- Holds a gripper's motor beside its lead screw, houses the gear pair between them, and ties the fixed finger to the back plate.
- Datum: x from the back plate's rear face, y from the lead screw, z upward from the case's underside.
- Lead screw: at x = 21, y = 0, in a bearing in the fixed finger, with a 7.5 mm collar.
- Gears: two, module 0.8, 31 teeth, 26.4 mm over the tips, from z = 4.5 to 8. A separate lid closes them in from above.
- Motor: hangs below, 27.5 mm across, with a 10 x 2 mm boss and two M3 threads on a 17 mm circle.
- Fixed finger: its root lies below, 20 mm wide, with M2.5 threads at x = 15 and 27, y = ±7.
- Back plate: ends at z = 0, 5 mm thick, with M2.5 threads at x = 2.5, y = ±9.
- Loads: 34 N of grip, 73 mm out; under 0.1 N m from the motor.
- Five a year.

The gears need their centres held at 0.8 x 31 = 24.8 mm. The case, milled from 6061, centres the motor by its boss. The lead screw runs in the fixed finger's bearing, and only the cones of the finger's four countersunk screws centre that on the case, so the gears are turned through a full turn before the lid goes on, and must not bind. At 24.8 mm the motor also clears the finger's 20 mm root by 1 mm.

- **Body:** 7 mm high, with a 4 mm floor and two overlapping pockets of 27.6 mm, which leave 0.6 mm round the teeth. The thinnest wall round the pockets is 1.2 mm, enough for a cover that takes no load there.
- **Floor:** a 10.05 mm hole centres the motor's boss, and an 8.5 mm hole clears the turning collar. Motor and finger screws are countersunk, because the gears run only 0.5 mm above them.
- **Back plate:** two plain holes let long screws pass through lid and case into its end. The lead screw's pull answers the grip 52 mm nearer, so at 34 N each takes about 34 x 52 / 2.5 / 2 = 350 N.
- **Lid:** two M2.5 threads stand outside the pockets.
- **Outline:** 36 mm wide and rounded about the motor.

CAD program (build123d, mm):

```python
"""Gear case."""

import math
from typing import NamedTuple
from build123d import *

UP = (0, 0, 1)
DOWN = (0, 0, -1)
STANDS = (Align.CENTER, Align.CENTER, Align.MIN)
HANGS = (Align.CENTER, Align.CENTER, Align.MAX)
PITCH = {2: 0.4, 2.5: 0.45, 3: 0.5, 4: 0.7, 5: 0.8, 6: 1, 8: 1.25}
CLEARANCE = {2: 2.4, 2.5: 2.9, 3: 3.4, 4: 4.5, 5: 5.5}
SUNK_HEAD = {2: 3.8, 2.5: 4.7, 3: 5.5, 4: 8.4}  # ISO 7046
SUNK_RIM = 0.2
LEAD_IN = 0.3
SLIP = 0.05


def polar(radius, angle):
    return radius * math.cos(math.radians(angle)), radius * math.sin(math.radians(angle))


def circle_of(diameter, count=4, start=45):
    return [polar(diameter / 2, start + 360 * k / count) for k in range(count)]


def corners(x, y):
    return [(x, y), (-x, y), (-x, -y), (x, -y)]


def level(points, z):
    return [(x, y, z) for x, y in points]


def shifted(points, by):
    return [(x + by[0], y + by[1]) for x, y in points]


class Holes(NamedTuple):
    """Holes of one size. The depth is that of the full diameter, or of the thread."""
    at: list
    along: tuple
    d: float
    depth: float
    kind: str = "drilled"  # or "tapped", "reamed"
    blind: bool = False
    sink: float = 0
    fine: float = 0  # pitch, if not coarse

    @property
    def pitch(self):
        return self.fine or PITCH[self.d]

    @property
    def drill(self):
        return round(self.d - self.pitch, 2) if self.kind == "tapped" else round(self.d - 0.2, 1) if self.kind == "reamed" else self.d

    @property
    def drilled(self):
        return self.depth + (2 * self.pitch if self.kind == "tapped" else 0.6 if self.kind == "reamed" else 0)


def clear(size, at, along, depth):
    return Holes(at, along, CLEARANCE[size], depth)


def sunk(size, at, along, depth, under=0):
    return Holes(at, along, CLEARANCE[size], depth, sink=SUNK_HEAD[size] + 2 * (SUNK_RIM + under))


def tapped(size, at, along, depth, fine=0):
    return Holes(at, along, size, depth, "tapped", fine=fine)


def reamed(d, at, along, depth, blind=False):
    """With a lead-in at its mouth."""
    return Holes(at, along, d, depth, "reamed", blind, d + 2 * LEAD_IN)


SMALL_PCD = 17
BACK_T = 5
BACK_SCREW = 9
SCREW_X = 21
BACK_SCREWS = [(BACK_T / 2, side * BACK_SCREW) for side in (1, -1)]
GRIPPER_DEPTH = 36
COLLAR_ROOM = 8.5
GRIP_MODULE = 0.8
GRIP_TEETH = 31
GRIP_MOTOR_AT = (SCREW_X, -GRIP_MODULE * GRIP_TEETH)
GRIP_BOSS = 10
CASE_T = 7
CASE_FAR = 18
CASE_CORNER = 4
CASE_FLOOR = 4
CASE_POCKET = 27.6
CASE_POCKETS = [(SCREW_X, 0), GRIP_MOTOR_AT]
LID_SCREWS, ROOT_SCREWS = [(32.5, -12), (31.5, 14)], shifted(corners(6, 7), (SCREW_X, 0))
CASE_HOLES = [clear(2.5, level(BACK_SCREWS, CASE_T), DOWN, CASE_T), tapped(2.5, level(LID_SCREWS, CASE_T), DOWN, CASE_T),
              Holes([(SCREW_X, 0, CASE_FLOOR)], DOWN, COLLAR_ROOM, CASE_FLOOR), reamed(GRIP_BOSS + SLIP, [(*GRIP_MOTOR_AT, CASE_FLOOR)], DOWN, CASE_FLOOR)]
CASE_ROOT = sunk(2.5, level(ROOT_SCREWS, CASE_FLOOR), DOWN, CASE_FLOOR)
CASE_MOTOR = sunk(3, level(shifted(circle_of(SMALL_PCD, 2, 90), GRIP_MOTOR_AT), CASE_FLOOR), DOWN, CASE_FLOOR)


def aim(point, z_dir, x_dir=None):
    return Plane(origin=point, x_dir=x_dir, z_dir=z_dir).location


def mouths(holes, lift=0):
    """Where the screws of these holes bear."""
    return [aim(p, -Vector(holes.along)) * Pos(0, 0, lift) for p in holes.at]


def drill(*groups):
    for holes in groups:
        with Locations(*mouths(holes)):
            Cylinder(holes.d / 2, holes.depth, align=HANGS, mode=Mode.SUBTRACT)
            if holes.blind:
                Cylinder(holes.drill / 2, holes.drilled, align=HANGS, mode=Mode.SUBTRACT)
                with Locations((0, 0, -holes.drilled)):
                    Cone(0, holes.drill / 2, 0.3 * holes.drill, align=HANGS, mode=Mode.SUBTRACT)
            if holes.sink:
                Cone(holes.d / 2, holes.sink / 2, (holes.sink - holes.d) / 2, align=HANGS, mode=Mode.SUBTRACT)


def bore(diameter, start, depth, along=UP):
    with Locations(aim(start, along)):
        Cylinder(diameter / 2, depth, align=STANDS, mode=Mode.SUBTRACT)


def case_outline():
    with BuildSketch() as outline:
        with Locations((GRIPPER_DEPTH / 2, GRIP_MOTOR_AT[1])):
            Circle(GRIPPER_DEPTH / 2)
            Rectangle(GRIPPER_DEPTH, CASE_FAR - GRIP_MOTOR_AT[1], align=(Align.CENTER, Align.MIN))
        fillet(outline.vertices().group_by(Axis.Y)[-1], CASE_CORNER)
    return outline.sketch


with BuildPart() as case:
    extrude(case_outline(), CASE_T, UP)
    for x, y in CASE_POCKETS:
        bore(CASE_POCKET, (x, y, CASE_FLOOR), CASE_T - CASE_FLOOR)
    drill(*CASE_HOLES, CASE_ROOT, CASE_MOTOR)

result = case.part
```
